In flight a drone's camera head hangs below its pan motor, and this plate takes the head's weight off that motor's small bearings by way of a 20 x 32 x 7 mm ball bearing. Measured from the pan axis and from the ends of six M3 posts, at (±33, ±33) and (±14, -33), the bearing reaches from 2 mm on the motor's side to 5 mm beyond, and a turning arm passes 9 mm beyond. The head pulls the bearing away from the motor with up to 35 N. A spigot on the rotor sets the bearing's true centre, which may lie 0.4 mm off that of the posts, and a 3 mm pin at (0, 30) must stand firm toward the arm to stop its swing. The need is 200 a year, for outdoor use.

In flight the pull is away from the motor, so the bearing goes in from the motor's side and rests on a shoulder at the far side. No ring or cover has to hold it.

That needs depth, so the plate is milled from 6 mm 6061. The seat is 5 mm deep and leaves a 1 mm shoulder with a 29 mm hole. 35 N over a ring π x 32 x 1 = 100 mm² is under 1 MPa. The plate ends 3 mm short of the turning arm.

The seat is bored to 31.98 mm for a light press. Two centres would fight each other, so the post holes are 4 mm for M3 screws: the plate can shift by 0.5 mm, settles on the rotor's axis and is then tightened.

The stop pin has a reamed 3 mm hole through the full thickness. Outside, the plate is 78 mm square, and two slots of 44 x 14 mm take out about 19 g.

CAD program (CadQuery, mm):

```python
"""Cage plate. z points toward the motor: the face at z = 6 lies on the posts' ends, and the one at z = 0 faces the turning arm. The bearing's seat opens toward the motor: in flight the head hangs by the hub's flange on the bearing, and the bearing on this plate's shoulder."""

import cadquery as cq

KEY_D = 3
FRONT_POST_X = 14
CAGE = 78
CAGE_POSTS = 66
CAGE_T = 6
CAGE_BEARING = (20, 32, 7)
PAN_STOP_R = 30
CAGE_FLOAT = 4  # wide screw holes let the cage settle on the motor's axis
CORNERS = [(sx, sy) for sx in (-1, 1) for sy in (-1, 1)]
CAGE_HOLES = [(sx * CAGE_POSTS / 2, sy * CAGE_POSTS / 2) for sx, sy in CORNERS] + [(s * FRONT_POST_X, -CAGE_POSTS / 2) for s in (-1, 1)]
CAGE_SLOT, CAGE_SLOT_AT, CAGE_SHOULDER = (44, 14), 28, 1
CAGE_SEAT = CAGE_BEARING[1] - 0.02  # N7, for a 6804 bearing

cage = (
    cq.Workplane("XY")
    .box(CAGE, CAGE, CAGE_T, centered=(True, True, False))
    .edges("|Z")
    .fillet(6)
    .faces(">Z")
    .workplane(origin=(0, 0, CAGE_T))
    .pushPoints([(-CAGE_SLOT_AT, 0), (CAGE_SLOT_AT, 0)])
    .slot2D(*CAGE_SLOT, angle=90)
    .cutThruAll()
    .pushPoints([(0, 0)])
    .cboreHole(CAGE_BEARING[1] - 3, CAGE_SEAT, CAGE_T - CAGE_SHOULDER)
    .pushPoints(CAGE_HOLES)
    .hole(CAGE_FLOAT)
    .pushPoints([(0, PAN_STOP_R)])
    .hole(KEY_D)
)

result = cage
```
